Wanted: a support that carries a sonar ahead of a battery housing on an underwater vehicle, and lets its downward angle be set by hand.

- Datum: the housing's axis and its flat front face, 127 mm across.
- The face has six M5 screw places on a 110 mm circle, the first level with the axis. Their screws go in from the front.
- Sonar holder: 122 mm wide, centred on the axis. It pivots on a level line 110 mm ahead of the face and 76 mm above the axis.
- With the sonar level, the holder's two ears, 142 mm across, begin 36 mm ahead of the pivot. The sonar's round back, 100 mm across on a line 12 mm above the pivot, reaches 60 mm behind it, and its plug 116 mm. All of this swings with the tilt.
- Each side of the holder has an M5 thread on the pivot and another at 22 mm radius. The second swings from 61° to 101°, measured from straight up toward the bow, as the sonar tilts from 20° to 60° down.
- Sonar and holder weigh 2.5 kg, centred about 36 mm ahead of the pivot.
- The angle must hold under way at 1 m/s.
- Lake and sea water; two a year.

A fork on a disc answers both jobs: the disc takes the housing's six screws, and the fork's cheeks squeeze the holder from both sides. The weight puts 2.5 × 9.81 × 0.146 = 3.6 N m on the disc, light enough for solid printed PETG.

The disc is 130 mm across and 8 mm thick. The cheeks start close together on it, lean outward, and from about 82 mm ahead run parallel, 122 mm apart and 11 mm thick. Each is rounded at 33 mm about the pivot and has a window to save plastic. The rounding clears the holder's ears by 3 mm; at 20° the sonar's back passes the cheeks by under 2 mm.

A 5.5 mm hole takes the pivot screw. A curved slot, 5.3 mm wide at 22 mm radius, takes the second, and its ends are the 20° and 60° stops. Two cheek edges are scooped out at 10.5 mm so that the housing's screws and their key can pass.

It prints standing on the disc. The layers then cross the cheeks, which I accept at this load.

CAD program (CadQuery, mm):

```python
"""Sonar arm."""

from math import cos, hypot, radians, sin
import cadquery as cq

PORT = -1
STARBOARD = 1
SIDES = (PORT, STARBOARD)
CLEAR = {3: 3.4, 4: 4.5, 5: 5.5}
HEAD_ROOM = {3: 6.5, 4: 8.5, 5: 10.5}
TUBE_Z = 67
CLAMP_X, CLAMP_T = 182, 12
SLEEVE_L = 64
SLEEVE_X = CLAMP_X + CLAMP_T / 2
CAP_X = SLEEVE_X + SLEEVE_L
CAP_T, CAP_SCREW_R, CAP_SCREWS = 6, 55, 6
PIVOT_X = -368
PIVOT_Z = 143
TILT_LIMITS = (20, 60)
CRADLE_W = 122
LOCK_R, LOCK_ANGLE = 22, 131
PLATE_D, PLATE_T = 130, 8
CHEEK_R, CHEEK_T, CHEEK_ROOT, CHEEK_KNEE, CHEEK_ROUND = 33, 11, (3, 23), 82, 2
CHEEK_EDGE = [(41, 0), (41, PLATE_T), (102, 90), (43, 110), (41, 88), (-20, 27), (-30, 0)]
ARM_SLOT = (32, 12, 40)
CHEEK_WINDOW = [(61, 58), (48, 75), (-1, 32), (31, 25)]
THROUGH = 400


def polar(r, angle):
    return r * cos(radians(angle)), r * sin(radians(angle))


def ring_of(r, count, start=0):
    return [polar(r, start + 360 * n / count) for n in range(count)]


CAP_HOLES = ring_of(CAP_SCREW_R, CAP_SCREWS)
PIVOT = (PIVOT_Z - TUBE_Z, -PIVOT_X - CAP_X - CAP_T)  # on the sonar arm: up, forward


def arm_cheek():
    """Leans out from the disc, and straightens beside the sonar holder."""
    inner, outer, far = CRADLE_W / 2, CRADLE_W / 2 + CHEEK_T, PIVOT[1] + CHEEK_R + 1
    side = (
        cq.Sketch()
        .polygon(CHEEK_EDGE + CHEEK_EDGE[:1])
        .push([PIVOT])
        .circle(CHEEK_R)
        .reset()
        .clean()
        .vertices("not <Y")
        .fillet(8)
        .reset()
    )
    window = cq.Sketch().polygon(CHEEK_WINDOW + CHEEK_WINDOW[:1]).vertices().fillet(4).reset()
    plan_points = [
        (CHEEK_ROOT[1], 0),
        (CHEEK_ROOT[1], PLATE_T + 5),
        (outer, CHEEK_KNEE),
        (outer, far),
        (inner, far),
        (inner, CHEEK_KNEE + 4),
        (CHEEK_ROOT[0], 0),
    ]
    plan = (
        cq.Sketch()
        .polygon(plan_points + plan_points[:1])
        .vertices("not (<Y or >Y)")
        .fillet(10)
        .reset()
    )
    cheek = (
        cq.Workplane("YZ")
        .placeSketch(side)
        .extrude(outer + 1)
        .cut(cq.Workplane("YZ").placeSketch(window).extrude(outer + 1))
        .intersect(cq.Workplane("XZ", origin=(0, THROUGH / 2, 0)).placeSketch(plan).extrude(THROUGH))
        .edges("not (|X or |Y)")
        .fillet(CHEEK_ROUND)
    )

    x, y = CAP_HOLES[1]
    room_r = HEAD_ROOM[5] / 2
    head_room = cq.Workplane(origin=(x, y, PLATE_T)).cylinder(
        CHEEK_KNEE, room_r, centered=(True, True, False)
    )

    def on_head_room(edge):
        middle = edge.positionAt(0.5)
        return abs(hypot(middle.x - x, middle.y - y) - room_r) < 0.01

    # lets a cap screw in
    return cheek.cut(head_room).edges().filter(on_head_room).chamfer(0.8)


def lock_slot(plane, width):
    """Adds the curved slot of the tilt lock, about the plane's origin."""
    start, end = (LOCK_ANGLE + limit - 90 for limit in TILT_LIMITS)
    middle, r = (start + end) / 2, width / 2

    def tip(angle, direction):
        (x, y), (dx, dy) = polar(LOCK_R, angle), polar(r, direction)
        return x + dx, y + dy

    return (
        plane.moveTo(*polar(LOCK_R + r, start))
        .threePointArc(polar(LOCK_R + r, middle), polar(LOCK_R + r, end))
        .threePointArc(tip(end, end + 90), polar(LOCK_R - r, end))
        .threePointArc(polar(LOCK_R - r, middle), polar(LOCK_R - r, start))
        .threePointArc(tip(start, start - 90), polar(LOCK_R + r, start))
        .close()
    )


def make_sonar_arm():
    """A disc on the housing's screws, and a fork whose cheeks are squeezed against the sonar holder.
    z runs forward along the housing's axis from its front face, and y is up."""
    outer = CRADLE_W / 2 + CHEEK_T
    disc = (
        cq.Workplane("XZ")
        .polyline([
            (0, 0),
            (PLATE_D / 2, 0),
            (PLATE_D / 2, PLATE_T - 1.5),
            (PLATE_D / 2 - 1.5, PLATE_T),
            (0, PLATE_T),
        ])
        .close()
        .revolve(360, (0, 0), (0, 1))
    )
    pivot_plane = cq.Workplane("YZ", origin=(-outer, *PIVOT))
    pivot_holes = lock_slot(pivot_plane.circle(CLEAR[5] / 2), 5.3).extrude(2 * outer)
    slots = (
        cq.Workplane()
        .pushPoints([(hand * ARM_SLOT[0], 0) for hand in SIDES])
        .box(*ARM_SLOT[1:], PLATE_T, centered=(True, True, False))
        .edges("|Z")
        .fillet(4)
    )
    cap_holes = cq.Workplane().pushPoints(CAP_HOLES).circle(CLEAR[5] / 2).extrude(PLATE_T)
    return (
        arm_cheek()
        .mirror("YZ", union=True)
        .union(disc)
        .cut(pivot_holes)
        .cut(slots)
        .cut(cap_holes)
    )


result = make_sonar_arm()
```
